The 3.55 kg battery of a survey drone, 206 x 118 mm in plan, needs a floor above the electronics that lifts out by hand. Measured from the hub's axis, with x along the battery, four posts with M3 threads stand at (±76.6, ±66.6). The ends of six arm sockets limit the room to 105 mm from the axis, at every 60 degrees from x, and a connector begins at y = 78. Two rubber pads, 200 x 20 mm, carry the battery at y = ±44. Two 20 mm straps go round battery and floor at x = ±50. A hard touchdown brings 12 g, or about 420 N downward. One is needed for each of 60 aircraft a year.

This is a flat plate with holes that must be light and must not conduct next to battery wiring, so I rout it from 3 mm phenolic laminate.

The outline is a hexagon with its sides 103 mm from the axis, 2 mm short of the sockets. It is cut off at y = ±74, 4 mm short of the connector. That still holds the battery's full 206 x 118 mm.

Eleven slots, 7 x 56 mm on a 16 mm pitch, take out about 18 g from the middle, between the pads. The worst section is across a slot at x = 0, where 92 mm of width remain: 420 N spread along the pads gives about 5.6 N m, or 40 MPa. Such laminate breaks at roughly 100.

The strap slots are 26 x 5 mm at y = ±61.5, just outside the battery, so the straps pull straight down its sides. Four 3.4 mm holes take the screws into the posts.

The part in build123d (millimetres):

```python
"""Battery deck."""

from build123d import *

CUT = Mode.SUBTRACT
CLEAR = {2.2: 2.5, 2.5: 2.9, 3: 3.4, 4: 4.5}  # screw diameter: clearance hole
ARM_COUNT = 6
BEARINGS = [360 // ARM_COUNT * k for k in range(ARM_COUNT)]
RIB_SIDE = 33
BRACKET_R = 96
BAY_R = 105
DECK_T = 3
DECK_W = 148
DECK_PLAY = 2
DECK_SLOT_W = 7
DECK_SLOT_PITCH = 16
BATTERY_W = 118
STRAP_X = 50
STRAP_W = 20
ARMS = [Rot(0, 0, a) for a in BEARINGS]
BRACKET_XY = [tuple((arm * Pos(BRACKET_R, side * RIB_SIDE)).position)[:2] for arm in ARMS for side in (-1, 1)]
DECK_XY = [BRACKET_XY[k] for k in (2, 5, 8, 11)]

with BuildPart() as deck:
    with BuildSketch() as plan:
        RegularPolygon(BAY_R - DECK_PLAY, ARM_COUNT, major_radius=False, rotation=30)
        Rectangle(2 * BAY_R, DECK_W, mode=Mode.INTERSECT)
        fillet(plan.vertices(), 5)
        with GridLocations(DECK_SLOT_PITCH, 1, 11, 1):
            SlotOverall(56, DECK_SLOT_W, rotation=90, mode=CUT)
        with GridLocations(2 * STRAP_X, BATTERY_W + 5, 2, 2):
            SlotOverall(STRAP_W + 6, 5, mode=CUT)
        with Locations(*DECK_XY):
            Circle(CLEAR[3] / 2, mode=CUT)
    extrude(amount=DECK_T)

result = deck.part
```
